Under the deck of a milling fixture, suction has to turn from straight down to level, and this fitting makes the turn. Taking the crossing of the two axes as zero, the deck's underside lies 51 mm up and has a round recess, 56 mm across and 8 mm deep, with a 25 mm bore, a seal ring of 28 mm bore and 2 mm cord in its floor, and four M5 screws coming down at 45 degrees to the axes on a radius of 22.5 mm; a level tube, 32 mm outside and 26 mm inside, joins it from the left and carries the hose. Cylinders stand 30.5 mm to either side of the axis, the pressure is 60 kPa under ambient, coolant runs over everything, and 20 are needed a year.

For 20 a year I turn the elbow from solid 304, which welds well to a stainless tube and stands coolant. Flange, neck and a ball end of 16 mm radius come from one bar, so no bent tube or separate flange is needed.

The flange is 55.5 mm across and 8 mm thick. It fills the recess and covers the seal ring, and the ball end leaves 14.5 mm to the cylinders on each side. Its four M5 threads go right through.

The 25 mm bore matches the deck's and leaves a 3.5 mm wall in the neck. It runs 3 mm past the level axis, so the turn is open to the tube.

On the tube's side the end is notched: at 45 degrees above the axis and upright below it, with a 7 mm radius where the two meet. The ball closes the far side, and the seam can be welded all round.

The part in build123d (millimetres):

```python
"""Elbow."""

import math
from build123d import *

POINT = math.tan(math.radians(31))  # a 118 degree drill point, per mm of radius
LEAD = 0.5
BASE_T = 25
POST_H = 108
CARRIER_Z = BASE_T + POST_H
PIPE_D, PIPE_L, PIPE_Z = 32, 120, 82
ELBOW_BORE = 25
ELBOW_BORE_PAST = 3
MITRE_R = 7
FLANGE_D, FLANGE_T, FLANGE_PLAY, FLANGE_BOLT_R = 56, 8, 0.5, 22.5  # sunk in the carrier
FLANGE_M = 5
FLANGE_BOLTS = [(FLANGE_BOLT_R * math.cos(math.radians(a)), FLANGE_BOLT_R * math.sin(math.radians(a))) for a in range(45, 360, 90)]
ELBOW_H = CARRIER_Z + FLANGE_T - PIPE_Z
MITRE = [(-PIPE_D, PIPE_D, 0), (0, 0, MITRE_R), (0, -PIPE_D, 0)]  # the seam, as x and z from the bend's centre


def arcs(corners, closed=True):
    """Each corner of a line as (start of its arc, middle, end); a sharp corner gives the same point three times."""
    points, out = [Vector(*c[:-1]) for c in corners], []
    for k, (here, corner) in enumerate(zip(points, corners)):
        if not corner[-1] or not closed and k in (0, len(points) - 1):
            out.append((here, here, here))
            continue
        back, on = (points[k - 1] - here).normalized(), (points[(k + 1) % len(points)] - here).normalized()
        half, radius = math.radians(back.get_angle(on)) / 2, corner[-1]
        out.append((here + back * radius / math.tan(half), here + (back + on).normalized() * radius * (1 / math.sin(half) - 1),
                    here + on * radius / math.tan(half)))
    return out


def loop(corners):
    bends = arcs(corners)
    with BuildLine() as line:
        for (_, _, last), (start, middle, end) in zip(bends[-1:] + bends, bends):
            if (start - last).length > 1e-6:
                Line(last, start)
            if (end - start).length > 1e-6:
                ThreePointArc(start, middle, end)
    return line.wire()


def outline(corners, plane=Plane.XY):
    return plane * Face(loop(corners))


def from_top(places, z):
    return Locations([Pos(*p[:2], z) for p in places])


def spun(profile):
    """A turned body from its half section, as (radius, z)."""
    with BuildPart() as body:
        with BuildSketch(Plane.XZ):
            Polygon(*profile, align=None)
        revolve(axis=Axis.Z)
    return body.part


def hole(profile):
    add(spun([(0, 0), *profile, (0, profile[-1][1])] if profile[-1][0] else [(0, 0), *profile]), mode=Mode.SUBTRACT)


def drilled(d, depth, lead=0.0):
    mouth = [(d / 2 + lead, 0), (d / 2, -lead)] if lead else [(d / 2, 0)]
    hole([*mouth, (d / 2, -depth), (0, -depth - d / 2 * POINT)])


def seat(d, depth, lead=LEAD):
    hole([(d / 2 + lead, 0), (d / 2, -lead), (d / 2, -depth)] if lead else [(d / 2, 0), (d / 2, -depth)])


def pipe_side():
    """All that lies on the pipe's side of the seam."""
    return outline([*MITRE, (-2 * PIPE_L, -PIPE_D, 0), (-2 * PIPE_L, PIPE_D, 0)], Plane.XZ)


r, flange = PIPE_D / 2, (FLANGE_D - FLANGE_PLAY) / 2
with BuildPart() as elbow:
    with BuildSketch(Plane.XZ):
        with BuildLine():
            RadiusArc((0, -r), (r, 0), -r)
            Polyline((r, 0), (r, ELBOW_H - FLANGE_T), (flange, ELBOW_H - FLANGE_T), (flange, ELBOW_H - LEAD), (flange - LEAD, ELBOW_H), (0, ELBOW_H), (0, -r))
        make_face()
    revolve(axis=Axis.Z)
    with from_top([(0, 0)], ELBOW_H):
        drilled(ELBOW_BORE, ELBOW_H + ELBOW_BORE_PAST)
    with from_top(FLANGE_BOLTS, ELBOW_H):
        seat(FLANGE_M, FLANGE_T, 0)
    extrude(pipe_side(), PIPE_D, both=True, mode=Mode.SUBTRACT)

result = elbow.part
```
